We need the nozzle that leads air into the eye of a centrifugal fan wheel. It stands still; the wheel turns round its upper end at 3,450 rpm.

Heights are from the top of the plate that carries the fan, and everything is centred on the fan's axis. Air comes up through a slotted port in that plate, 196 mm in diameter. The fan housing's floor lies on the plate, 4 mm thick, with a 235.8 mm bore that is there to centre your part. The two are welded together before the floor goes on the plate. The wheel's eye has a 165 mm bore, and its lower edge is 38 mm up. The blades begin at 54 mm.

Leakage back through the gap at the eye costs airflow, but the two must never touch. The eye runs true within 0.5 mm.

The flow is 1,070 m³/h of filtered air with some oil, at 5 to 40 °C. There is no load beyond the air's own. 400 a year will do.

Air should turn into the wheel without breaking away from the wall, so the nozzle is a bell mouth. On the air side it curves with a 21.5 mm radius, from 199 mm across at the plate to a 156 mm throat. The mouth is slightly wider than the 196 mm port, so no edge stands in the stream. In the throat the air moves at 0.297 / 0.0191 = 15.5 m/s.

The throat is 159 mm outside, which leaves 3 mm to the eye all round, six times its permitted run-out. The gap's area is 8 % of the throat's. The nozzle is 43 mm high, so it reaches 5 mm into the eye, and returning air must turn back through a narrow ring. It still ends 11 mm below the blades.

A flat rim, 235.6 mm in diameter, drops into the floor's bore with 0.1 mm of play and centres the throat. It is welded to the floor from above, so that no bead keeps the floor off the plate.

The shape is round with one smooth curve, so I spin it from 1.5 mm steel DC01, a soft sheet made for forming. At 400 a year that needs only a simple former.

The model, in FreeCAD:

```python
"""Inlet cone."""

import math

import FreeCAD as App
import Part
from FreeCAD import Vector

SPUN_T, CONE_R, CONE_BEND, CONE_RIM, CONE_H = 1.5, 79.5, 20, 117.8, 43

inner_r = CONE_R - SPUN_T
bend_x, bend_z = CONE_R + CONE_BEND, SPUN_T + CONE_BEND


def bend_middle(radius):
    """The point halfway round the bend at this radius."""
    offset = radius * math.sqrt(0.5)
    return Vector(bend_x - offset, 0, bend_z - offset)


# The section of the bent sheet, in the XZ plane
p1 = Vector(inner_r, 0, CONE_H)
p2 = Vector(inner_r, 0, bend_z)
p3 = Vector(bend_x, 0, 0)
p4 = Vector(CONE_RIM, 0, 0)
p5 = Vector(CONE_RIM, 0, SPUN_T)
p6 = Vector(bend_x, 0, SPUN_T)
p7 = Vector(CONE_R, 0, bend_z)
p8 = Vector(CONE_R, 0, CONE_H)

section = Part.Wire([
    Part.LineSegment(p1, p2).toShape(),
    Part.Arc(p2, bend_middle(CONE_BEND + SPUN_T), p3).toShape(),
    Part.LineSegment(p3, p4).toShape(),
    Part.LineSegment(p4, p5).toShape(),
    Part.LineSegment(p5, p6).toShape(),
    Part.Arc(p6, bend_middle(CONE_BEND), p7).toShape(),
    Part.LineSegment(p7, p8).toShape(),
    Part.LineSegment(p8, p1).toShape(),
])

cone = Part.Face(section).revolve(Vector(0, 0, 0), Vector(0, 0, 1), 360)

result = cone
Part.show(result)
```
